Air at up to 7 bar drives this piston 4.77 mm up and back in a 40 H8 bore, with 880 N up and 801 N down, 60 times a minute; 3,000 are made a year. Zero is the face on which it rests, in a cap's dish 17 mm across and 1.15 deep: a steel rod, 11.95 across with an M5 thread, ends at 7.2, a fixed hub 20 across hangs down to 14.5, the cylinder roof is at 19, and side drillings enter at 1.5 to 3.5 and from 17.5 upward, the upper one never to be crossed by the seal. It carries a double-acting seal 40 × 32 × 2.7, a split magnet ring 39 × 32 × 2.5 with a 0.8 mm rubber washer, and a soft stop ring 2 thick, bore 21.5, whose edge narrows by 20° from 28.98 at its foot; the rod can tilt enough to move the rim 0.21 mm.

All its features are round, so the piston is turned from aluminium 6061-T6, with rim, grooves and rod seat cut in one chucking.

The rim is 39.4 mm, which leaves 0.3 mm to the bore against 0.21 mm of tilt, so only the seal touches. A boss 16 mm across and 3.5 high rests in the dish and leaves the lower drilling open.

Two grooves, 32 mm at the floor and 3.15 wide, take the seal above and the magnet below. The seal's groove ends at 12.3. Raised by the stroke it reaches 17.07, clear of the upper drilling.

A hollow of 21 mm, down to 9.3, takes the hub. The stop ring snaps into a recess whose wall leans in by 20°, and stands 0.63 mm proud.

The rod sits in a 12 H7 socket, with an O-ring seat below it. A low-head M5 bolt pulls on a 2.25 mm web: 5,000 N / (π × 8.5 × 2.25) = about 83 MPa of shear.

CAD program (CadQuery, mm):

```python
"""Piston; z = 0 is the face on which it rests.

RING_Z, CAP_Z, PISTON_Z, ROOF_Z and HEAD_Z count from the cylinder's open end, 7.5 lower.
"""

import math
import cadquery as cq

CLOSED_R, OPEN_R = 10, 14  # radii between which the rod's slopes move the gripper's jaws
TRAVEL = OPEN_R - CLOSED_R
BORE = 40
RAMP = 40  # of those slopes, in degrees from the axis
SLOPE = math.tan(math.radians(RAMP))
STROKE = TRAVEL / SLOPE
EDGE = 0.3  # broken edges
RING_Z = 2.5
RING_T = 1.75
ROOF_Z = 26.5
GUIDE_D = 20
ROD_HOLE = 12
HEAD_Z = 32
ROD_L = 17.3
CAP_H = 4.4
CAP_Z = RING_Z + RING_T
DISH_DEPTH = 1.15
PISTON_Z = CAP_Z + CAP_H - DISH_DEPTH
PISTON_D, PISTON_H = BORE - 0.6, 13.6  # the rim stays off the bore with the rod cocked to its limit in the guide
BOSS_D, BOSS_H = 16, 3.5
HOLLOW_D, HOLLOW_Z = GUIDE_D + 1, 9.3  # room for the rod guide
GROOVE_D, GROOVE_W, LAND = 32, 3.15, 1.3  # for the seal above and the magnet below
SEAL_Z = PISTON_H - LAND - GROOVE_W
MAGNET_Z = SEAL_Z - LAND - GROOVE_W
SPIGOT_Z = HEAD_Z - ROD_L - PISTON_Z  # the rod's end stands here
BOLT_HOLE = 5.5
BOLT_BORE_D, BOLT_SEAT_Z = 9.5, 3.8  # the web over the head bears the bolt's 5 kN with 83 MPa of shear
ORING_SEAT_D, ORING_SEAT_DEPTH = 9.3, 1.15
BUMPER_D = 28
BUMPER_T = 2
DOVETAIL = 20
BUMPER_Z = ROOF_Z - STROKE - BUMPER_T - PISTON_Z  # the stop ring meets the roof at the top of the stroke
DOVETAIL_SLOPE = math.tan(math.radians(DOVETAIL))
DOVETAIL_D = BUMPER_D + 2 * (PISTON_H - EDGE - BUMPER_Z) * DOVETAIL_SLOPE  # at the recess's floor

r = PISTON_D / 2
piston = (
    cq.Workplane("XZ")
    .polyline([
        (BOLT_BORE_D / 2, 0), (BOSS_D / 2 - EDGE, 0), (BOSS_D / 2, EDGE), (BOSS_D / 2, BOSS_H),
        (r - EDGE, BOSS_H), (r, BOSS_H + EDGE), (r, PISTON_H - EDGE), (r - EDGE, PISTON_H),
        (BUMPER_D / 2 + EDGE, PISTON_H), (BUMPER_D / 2, PISTON_H - EDGE), (DOVETAIL_D / 2, BUMPER_Z),
        (HOLLOW_D / 2, BUMPER_Z), (HOLLOW_D / 2, HOLLOW_Z),
        (ROD_HOLE / 2 + EDGE, HOLLOW_Z), (ROD_HOLE / 2, HOLLOW_Z - EDGE), (ROD_HOLE / 2, SPIGOT_Z),
        (ORING_SEAT_D / 2, SPIGOT_Z), (ORING_SEAT_D / 2, SPIGOT_Z - ORING_SEAT_DEPTH),
        (BOLT_HOLE / 2, SPIGOT_Z - ORING_SEAT_DEPTH), (BOLT_HOLE / 2, BOLT_SEAT_Z), (BOLT_BORE_D / 2, BOLT_SEAT_Z),
    ])
    .close()
    .revolve(360, (0, 0, 0), (0, 1, 0))
)
for z in (MAGNET_Z, SEAL_Z):
    groove = cq.Workplane("XY", origin=(0, 0, z)).circle(r + 1).circle(GROOVE_D / 2).extrude(GROOVE_W)
    piston = piston.cut(groove)

result = piston
```
